We need a lid over the encoder at the back of a servo motor. It keeps out dust and water jets (IP65) and carries the encoder cable's cap.

Measure z from its joint face, away from the motor, with y up. The bracket below is 80 mm across, with side lobes 52 mm wide, and has M3 threads at (±36.5, ±22.5). A 72.96 mm round boss stands 3.5 mm into the lid. It carries an O-ring of 1.5 mm cord in a 70.7 mm groove between z = 0.6 and 2.7.

Inside, wires circle at up to 33 mm radius near z = 15, and a connector 17 to 24 mm below the axis reaches z = 19.2. The cable cap is 27 mm wide and sits on a flat at y = 40 from z = 4.8 to 21.3. It needs a 9 x 4 mm opening at z = 15.7 and two M2.5 threads at x = ±11, z = 15.5; the screws enter 4 mm. Stay under 35 mm high. 20,000 a year, at up to 95 C.

The lid is a die-cast A380 dome, 25 mm high, with a 2.5 mm crown and drafted walls. At this volume the die pays, and only the joint face, the mouth, the holes and the cable face are machined.

- The mouth is bored to 73 mm for 4.2 mm. It centres on the boss and squeezes the 1.5 mm cord to 1.15 mm, or 23 %. A tapered lead-in keeps the edge from cutting the O-ring.
- Four ears, 5 mm thick, follow the bracket's side lobes and take the M3 screws in 3.4 mm holes.
- A round dome gives the cap nothing flat to seal on. A pad 36 mm wide and 21.5 mm long therefore grows out of it and is milled level at y = 40.
- The pad is hollowed from below for the wires, but keeps about 6 mm of metal at the M2.5 threads, more than the screws' 4 mm. Both holes run right through into the lid, and bare threads would let water in, short of IP65. The two screws are therefore set in thread-locking compound that also seals, of a grade that bears 95 C. It is renewed whenever the cap has been off.

The model, in CadQuery:

```python
"""Encoder cover."""

import math
import cadquery as cq

BODY, LOBE, LOBE_R, RECESS_R = 80, 52, 3, 7
FRAME_AT, FRAME_LONG, REAR_LONG = 21, 60, 11.5
REAR_AT = FRAME_AT + FRAME_LONG
COVER_AT = REAR_AT + REAR_LONG
TOP = BODY / 2
DRAFT = 1
STOCK = 0.5
PLATEAU_D = 73
DOME_R, DOME_HIGH, DOME_CROWN_R, DOME_CORNER_R = 39.6, 25, 110, 13
EAR_THICK, EAR_X, EAR_Y, EAR_HOLE = 5, 36.5, 22.5, 3.4
PAD_WIDE, PAD_LONG, PAD_CORNER_R, PAD_EDGE_R, PAD_BLEND_R, PAD_ROOT = 36, 21.5, 5, 1.5, 1, 14
DOME_WALL, DOME_ROOM_R, COVER_BORE_DEEP, PAD_ROOM_WIDE, PAD_WALL = 2.5, 36, 4.2, 30, 2.7
ENCODER_CAP = dict(at=97.3, screw_x=10.7, screw_y=11, slot=(9, 4), slot_at=108.2)
EARS = [(i * EAR_X, j * EAR_Y) for i in (1, -1) for j in (1, -1)]


def tan(degrees):
    return math.tan(math.radians(degrees))


def polar(r, degrees):
    return r * math.cos(math.radians(degrees)), r * math.sin(math.radians(degrees))


def above(z):
    return cq.Workplane("XY", origin=(0, 0, z))


def top_face(z):
    """The motor's top face at z, looking in."""
    return cq.Workplane("XZ", origin=(0, TOP, z))


def lobe_outline(plane, grow, high):
    """The body's side lobes with their recessed corners, up to y = high either way."""
    side, lobe = BODY / 2 + grow, LOBE / 2 + grow
    lobe_r, recess_r = LOBE_R + grow, RECESS_R - grow
    recess = lobe + recess_r  # centre of the recess, in x and y
    turn = math.degrees(math.acos((recess - high) / recess_r))
    end = recess - polar(recess_r, 90 - turn)[0]
    dx, dy = polar(recess_r, 90 - turn / 2)
    mid_x, mid_y = recess - dx, recess - dy
    return (
        plane.moveTo(-end, -high)
        .lineTo(end, -high)
        .threePointArc((mid_x, -mid_y), (recess, -lobe))
        .lineTo(side - lobe_r, -lobe)
        .tangentArcPoint((side, lobe_r - lobe), relative=False)
        .lineTo(side, lobe - lobe_r)
        .tangentArcPoint((side - lobe_r, lobe), relative=False)
        .lineTo(recess, lobe)
        .threePointArc((mid_x, mid_y), (end, high))
        .lineTo(-end, high)
        .threePointArc((-mid_x, mid_y), (-recess, lobe))
        .lineTo(lobe_r - side, lobe)
        .tangentArcPoint((-side, lobe - lobe_r), relative=False)
        .lineTo(-side, lobe_r - lobe)
        .tangentArcPoint((lobe_r - side, -lobe), relative=False)
        .lineTo(-recess, -lobe)
        .threePointArc((-mid_x, -mid_y), (-end, -high))
        .close()
    )


TOP_WALL = 8  # radial holes are through at this depth
COVER_SEAT = [(PLATEAU_D / 2 + 0.8 * tan(25), 0), (PLATEAU_D / 2, 0.8), (PLATEAU_D / 2, COVER_BORE_DEEP)]
SIGNAL_SCREWS = [(side * ENCODER_CAP["screw_y"], ENCODER_CAP["at"] + ENCODER_CAP["screw_x"] - COVER_AT) for side in (1, -1)]


def dome(r, start, draft, inset):
    """The dome: a drafted wall from radius r at z = start, a round corner and a shallow crown."""
    crown_r, corner_r = DOME_CROWN_R - inset, DOME_CORNER_R - inset
    crown_z = DOME_HIGH - DOME_CROWN_R
    cos, sin = polar(1, draft)
    # centre of the round corner, from the crown's centre: square to the wall, then along it
    out = (r - (crown_z - start) * tan(draft)) * cos - corner_r
    along = math.sqrt((crown_r - corner_r) ** 2 - out**2)
    x, z = out * cos - along * sin, out * sin + along * cos
    reach = crown_r / (crown_r - corner_r)
    return (
        cq.Workplane("XZ")
        .moveTo(0, start)
        .lineTo(r, start)
        .lineTo(x + corner_r * cos, crown_z + z + corner_r * sin)
        .tangentArcPoint((x * reach, crown_z + z * reach), relative=False)
        .tangentArcPoint((0, crown_z + crown_r), relative=False)
        .close()
        .revolve(360, (0, 0, 0), (0, 1, 0))
    )


def cover_room():
    """The encoder's room, and the pocket under the pad"""
    r, corner = DOME_ROOM_R - 0.1, 2.5
    x, y = PAD_ROOM_WIDE / 2, PAD_ROOT + 4
    corner_y = math.sqrt((r - corner) ** 2 - (x - corner) ** 2)
    reach = r / (r - corner)
    pocket = (
        above(-STOCK)
        .moveTo(corner - x, y)
        .lineTo(x - corner, y)
        .tangentArcPoint((x, y + corner), relative=False)
        .lineTo(x, corner_y)
        .tangentArcPoint(((x - corner) * reach, corner_y * reach), relative=False)
        .threePointArc((0, r), ((corner - x) * reach, corner_y * reach))
        .tangentArcPoint((-x, corner_y), relative=False)
        .lineTo(-x, y + corner)
        .tangentArcPoint((corner - x, y), relative=False)
        .close()
        .extrude(PAD_LONG - PAD_WALL + STOCK, taper=2)
        .faces(">Z")
        .edges()
        .fillet(1.5)
    )
    return dome(DOME_ROOM_R, -STOCK, 1.5, DOME_WALL).union(pocket)


def cover_casting():
    mouth = DOME_R + STOCK * tan(DRAFT)
    pad = (
        cq.Workplane("XY", origin=(0, PAD_ROOT, -STOCK))
        .rect(PAD_WIDE, TOP + STOCK + 0.2 - PAD_ROOT, centered=(True, False))
        .extrude(PAD_LONG + STOCK, taper=DRAFT)
        .faces(">Z")
        .edges("|Y")
        .fillet(PAD_CORNER_R)
        .faces(">Y")
        .edges("not <Z")
        .fillet(PAD_EDGE_R)
    )
    # the seam between pad and dome ends short of the pad's outer face
    seam = cq.selectors.BoxSelector(
        (-PAD_WIDE / 2 - 2, PAD_ROOT, -1), (PAD_WIDE / 2 + 2, TOP - 3, DOME_HIGH), boundingbox=True
    )
    casting = dome(mouth, -STOCK, DRAFT, 0).union(pad).edges(seam).fillet(PAD_BLEND_R)

    # the ears carry on the body's side lobes
    ears = lobe_outline(above(-STOCK), -REAR_LONG * tan(DRAFT), polar(mouth, 45)[1]).extrude(
        EAR_THICK + STOCK, taper=DRAFT
    )
    return casting.union(ears).cut(cover_room())


far = BODY
seat = (
    cq.Workplane("XZ")
    .polyline([(0, -far), (far, -far), (far, 0), *COVER_SEAT, (0, COVER_BORE_DEEP)])
    .close()
    .revolve(360, (0, 0, 0), (0, 1, 0))
)
cover = (
    cover_casting()
    .cut(seat)
    .cut(top_face(0).rect(far, far).extrude(-2))
    .cut(above(0).pushPoints(EARS).circle(EAR_HOLE / 2).extrude(EAR_THICK))
    .cut(top_face(ENCODER_CAP["slot_at"] - COVER_AT).slot2D(*ENCODER_CAP["slot"]).extrude(TOP_WALL))
    # M2.5, through: thread-locking compound on the screws seals them
    .cut(
        top_face(SIGNAL_SCREWS[0][1])
        .pushPoints([(x, 0) for x, z in SIGNAL_SCREWS])
        .circle(2.5 / 2)
        .extrude(TOP_WALL)
    )
)

result = cover
```
